Design the fixed upright on which the head of a bench printing press turns. Heights are from the seat, a flat steel face 31 mm across.

- Below the seat is a socket 42 mm deep with a 16.5 mm bore. Under it come a 3 mm washer and an M16 nut 14.8 mm high. The bench top is 90 mm below the seat.
- Above, two 6204 ball bearings (bore 20 mm) and a spacer form a stack 36 mm high, which must start 4 mm above the seat. The bearings' inner rings are 28.6 mm across, and nothing may touch the shields outside them.
- A 4 mm cap and an M10 x 20 screw close the stack from above and must clamp the inner rings.
- The head, with its bearings, slips on and off by hand.
- Load: 210 N of weight and 16 Nm of tipping.
- One per press, 2,000 a year.

Everything here is round and on one axis, so the part is turned from bar in C45 and blackened.

A shoulder, 25 mm across and 4 mm high, stands on the seat and carries the lower inner ring without reaching its shield. The journal above is 19.99 mm, a sliding fit for both bearings. At its root, 16 Nm gives 16,000 / 785 = 20 MPa.

The journal ends at 39.5 mm, while the stack ends at 40 mm. The cap therefore presses on the ring and not on the spindle. The M10 thread is 22 mm deep, more than the 16 mm that the screw reaches below the cap.

The 16 mm tail is 63 mm long. Socket, washer and nut take 59.8 mm of it, so about 3 mm shows below the nut, well above the bench. A 1 mm chamfer at each end leads the spindle into socket and bearings.

The part in FreeCAD (millimetres):

```python
"""Spindle. Stands on the socket and carries the head's bearings"""

import FreeCAD as App
import Part
from FreeCAD import Vector

FOOT_H = 50
SPINE_H = 38
SPINE_Z = FOOT_H + SPINE_H / 2
DISC_Z = 134
HUB_L = 40
MAIN_BEARING = (20, 47, 14)
JOURNAL_D = MAIN_BEARING[0] - 0.01
JOURNAL_SHORT = 0.5
CAP_T = 4
SPINDLE_D = 25
SPINDLE_THREAD = 16
SPINDLE_TAIL = 63
SPINDLE_TAP = 22
COLLAR_T = 2
SOCKET_L = SPINE_H + 2 * COLLAR_T
SPINDLE_Z = SPINE_Z + SOCKET_L / 2
SPINDLE_SEAT, SPINDLE_L = DISC_Z - HUB_L - SPINDLE_Z, DISC_Z - CAP_T - JOURNAL_SHORT - SPINDLE_Z

seat = Part.makeCylinder(SPINDLE_D / 2, SPINDLE_SEAT)
journal = Part.makeCylinder(JOURNAL_D / 2, SPINDLE_L - SPINDLE_SEAT, Vector(0, 0, SPINDLE_SEAT))
tail = Part.makeCylinder(SPINDLE_THREAD / 2, SPINDLE_TAIL, Vector(0, 0, -SPINDLE_TAIL))
spindle = seat.multiFuse([journal, tail]).removeSplitter()

end_edges = [
    e for e in spindle.Edges
    if any(abs(e.CenterOfMass.z - z) < 1e-6 for z in (-SPINDLE_TAIL, SPINDLE_L))
]
spindle = spindle.makeChamfer(1, end_edges)

top = Vector(0, 0, SPINDLE_L)
down = Vector(0, 0, -1)
spindle = spindle.cut(Part.makeCylinder(5, SPINDLE_TAP, top, down))
spindle = spindle.cut(Part.makeCylinder(4.25, SPINDLE_TAP + 6, top, down))

result = spindle
Part.show(result)
```
